Heights count from the top of the base's deck.

- Holds the one electrical socket between a robot's base and its cabinet, and places the cabinet when it is set down.
- Deck: 3 mm thick, with a round-ended hole of 48.6 × 18.6 mm. Cabinet floor: from 8 to 9.2, with the same hole right above.
- Socket: body 37 × 9 mm, pushed in from above; its snap ears catch 17.2 mm below its flange.
- Plug: its latch hangs behind the socket, 4 mm wide, out to 7.1 mm from the centre line and 2 mm below the socket's flange.
- A liquid spilt in the cabinet must not run down into the base.
- Once the cabinet is bolted down the bush must stay put by itself.
- 20 a year, indoors.

One piece can centre both holes if it passes through both. The body is 48 × 18 mm with round ends, 0.3 mm free all round, and chamfered 1 mm at each end so the cabinet finds it.

The socket fixes the length at 17.2 mm. I let 4 mm go down, 1 mm past the deck, and the rest up to 13.2. The rim then stands 4 mm above the cabinet's floor and dams a spill.

A collar of 51.6 × 21.6 mm, wider than the holes, fills the gap between deck and floor. It is 7.8 mm high in a gap of 8, so the bush is trapped without screws and never carries the cabinet's weight.

The socket's opening is 37.4 × 9.4 mm. Behind it a notch 6 mm wide and 2.5 mm deep gives the latch room. Run out through the rim, it would lower the dam to 1.5 mm there, so it ends 8 mm from the centre line. That is 0.9 mm past the latch, which needs room to spring open. The 1 mm wall left there stops 1 mm below the top of the rim, since the chamfer would thin it to a knife edge, and dams 3 mm.

The 0.3 mm gap round the bush lies outside the dam, at floor level, and is some 35 mm² in all; left open, it would let a spill into the base. So once the cabinet is bolted down, I close it with a bead of neutral-cure silicone round the bush on the cabinet's floor. It is laid through the cabinet's open back, with the bottom drawer pulled out, and is cut and renewed whenever the cabinet comes off. Wall and bead together keep a spill up to 3 mm deep on the cabinet's floor out of the base.

Sintered nylon suits the stepped shape and needs no tool.

CAD program (CadQuery, mm):

```python
"""Riser bush. Carries the riser socket and locates the cabinet on the deck; its rim stands above the cabinet's floor to dam a spill, and a bead of silicone on that floor closes the gap round it."""

import cadquery as cq

DECK_T = 3
NECK_T = 8
RISER = (48.6, 18.6)
RISER_RIM = 4
CONNECTOR = (37, 9)
NOTCH_END = 8  # from the centre line; the plug's latch reaches 7.1 and springs outward
SLEEVE_T = 1.2
BUSH_LOW, BUSH_HIGH = -DECK_T - 1, NECK_T + SLEEVE_T + RISER_RIM  # the riser bush's ends, from the upper deck's top


def block(x, y, z):
    """A box between three pairs of limits."""
    return cq.Workplane("XY", origin=(min(x), min(y), min(z))).box(
        abs(x[1] - x[0]), abs(y[1] - y[0]), abs(z[1] - z[0]), centered=False
    )


bush = (
    cq.Workplane("XY")
    .workplane(offset=BUSH_LOW)
    .slot2D(RISER[0] - 0.6, RISER[1] - 0.6)
    .extrude(BUSH_HIGH - BUSH_LOW)
    .faces("<Z or >Z")
    .edges()
    .chamfer(1)
)
flange = cq.Workplane("XY").slot2D(RISER[0] + 3, RISER[1] + 3).extrude(NECK_T - 0.2)

result = (
    bush.union(flange)
    .cut(cq.Workplane("XY").box(CONNECTOR[0] + 0.4, CONNECTOR[1] + 0.4, 2 * BUSH_HIGH))
    .cut(block((-3, 3), (CONNECTOR[1] / 2, RISER[1]), (BUSH_HIGH - 1, BUSH_HIGH)))  # the wall behind the latch ends below the chamfer, without a knife edge
    .cut(block((-3, 3), (CONNECTOR[1] / 2, NOTCH_END), (BUSH_HIGH - 2.5, BUSH_HIGH)))  # room for the plug's latch
)
```
